The ram carries the push of an air cylinder to a fork plate that strips finished cores off a mandrel.

Datum: mandrel axis, in the front face of the machine's upright plate; x forward, z up. Positions are for the retracted ram.

- Cylinder: 4.7 kN along x at z = -155, stroke 80 mm; rod thread M20 x 1.5, ending at x = 51, so that 26 mm of it is in the ram.
- Fork plate: seat at x = 126, three M8 screws at z = -160, -215 and -270. The core resists at z = 0.
- Guide rail, size 20, 350 mm long, under the ram at z = -300, with six M5 screws at 60 mm pitch, the first at x = -201. Its two blocks, 78 mm long, are fixed to the deck at x = -105 and 57.
- The upright plate has a gate 48 mm wide, up to z = -240.
- Fingers: keep 25 mm from the upright plate's face and from the spindle housing, radius 107 mm.
- 30 a year.

The cylinder pushes 155 mm below the core, so the ram must take 4.7 kN x 155 mm = 730 N m besides the push. The rail turns this into 730 / 0.162 = 4.5 kN on each block.

I make it an L of 38.1 mm S355 plate. The upright takes the rod behind and the fork plate in front. The foot, 55 mm deep, runs back through the gate with 5 mm to spare above and on each side. It reaches x = -226 because the rear block, at full stroke, needs rail as far back as -105 - 80 - 39 = -224.

The foot is weakest where a cross hole meets a rail screw: 730 000 N mm x 29 mm / 456 000 mm⁴ = 46 N/mm².

The upright starts at x = 25 and ends at z = -132, which keeps both 25 mm finger gaps. The fillet in the corner over the foot is only 4 mm, so that it ends at z = -241, below the gate's upper edge. One of 15 mm would leave only 21 mm to the plate's face at that edge, 4 mm too little. The push only squeezes this corner, with 730 000 N mm x 27.5 mm / 528 000 mm⁴ = 38 N/mm², so the smaller fillet is strong enough.

The blank is plasma-cut oversize. Rail bed and fork seat are then milled in one holding, so they are square. Four 9 mm holes clamp it for that.

The model, in CadQuery:

```python
"""Stripper ram."""

import cadquery as cq

PITCH = {3: 0.5, 4: 0.7, 5: 0.8, 6: 1, 8: 1.25, 10: 1.5, 12: 1.75, 16: 2, 20: 2.5}
CLEARANCE = {3: 3.4, 4: 4.5, 5: 5.5, 6: 6.6, 8: 9, 10: 11, 12: 13.5, 16: 17.5, 20: 22}


def mid(pair):
    return (pair[0] + pair[1]) / 2


AXIS_Z = 1080  # height of the spindle
DECK_Z = 750
AXIS_H = AXIS_Z - DECK_Z
NOSE_FLANGE_D = 214
STRIPPER_CYL_END = (20, 1.5)
STRIPPER_X, STRIPPER_Z, FINGER_GAP = 126, -155, 25
STRIPPER_RAM_T, STRIPPER_RAM_X, STRIPPER_RAM_Z = 38.1, (-226, FINGER_GAP), (30 - AXIS_H, -245, -NOSE_FLANGE_D / 2 - FINGER_GAP)  # foot and back; sole, foot and top
STRIPPER_RAM = [(STRIPPER_RAM_X[0], STRIPPER_RAM_Z[0]), (STRIPPER_X, STRIPPER_RAM_Z[0]), (STRIPPER_X, STRIPPER_RAM_Z[2]),
                (STRIPPER_RAM_X[1], STRIPPER_RAM_Z[2]), (STRIPPER_RAM_X[1], STRIPPER_RAM_Z[1]), (STRIPPER_RAM_X[0], STRIPPER_RAM_Z[1])]
STRIPPER_TAP_L = 30
STRIPPER_RAM_HOLD = [(-200, -262), (-20, -262), (75, -245), (75, -185)]  # for holding it on the mill
STRIPPER_RAIL_X = (STRIPPER_RAM_X[0], STRIPPER_X - 2)
# grip: from the seat of the heads to the tapped piece
STRIPPER_RAIL_SCREWS = dict(d=5, length=20, grip=9, spots=[(0, mid(STRIPPER_RAIL_X) + 60 * (k - 2.5)) for k in range(6)])
STRIPPER_SCREWS = dict(d=8, length=20, grip=6.5, spots=[(0, z) for z in (-160, -215, -270)])


def tap(face, d, length, grip, spots):
    """Tapped holes for a set of screws, sunk from a face: blind with the tap drill's run-out."""
    pitch = PITCH[d]
    depth = length + 2 * pitch - grip
    return (
        face.pushPoints(spots).circle(d / 2).extrude(-depth)
        .union(face.pushPoints(spots).circle(round(d - pitch + 0.01, 1) / 2).extrude(-(depth + 2 * pitch)))
    )


d, pitch = STRIPPER_CYL_END
back = cq.Workplane("YZ", origin=(STRIPPER_RAM_X[1], 0, STRIPPER_Z))
front = cq.Workplane("YZ", origin=(STRIPPER_X, 0, 0))
sole = cq.Workplane("YX", origin=(0, 0, STRIPPER_RAM_Z[0]))

result = (
    cq.Workplane("XZ")
    .polyline(STRIPPER_RAM).close()
    .extrude(STRIPPER_RAM_T / 2, both=True)
    .edges("|Y")
    .edges(cq.selectors.NearestToPointSelector((STRIPPER_RAM_X[1], 0, STRIPPER_RAM_Z[1])))
    .fillet(4)  # ends below the gate's upper edge, to keep the finger gap
    .cut(cq.Workplane("XZ").pushPoints(STRIPPER_RAM_HOLD).circle(CLEARANCE[8] / 2).extrude(STRIPPER_RAM_T, both=True))
    .cut(back.circle(d / 2).extrude(STRIPPER_TAP_L))  # rod end M20x1.5
    .cut(back.circle((d - pitch) / 2).extrude(STRIPPER_TAP_L + 4))
    .cut(tap(front, **STRIPPER_SCREWS))
    .cut(tap(sole, **STRIPPER_RAIL_SCREWS))  # rail bed 20
)
```
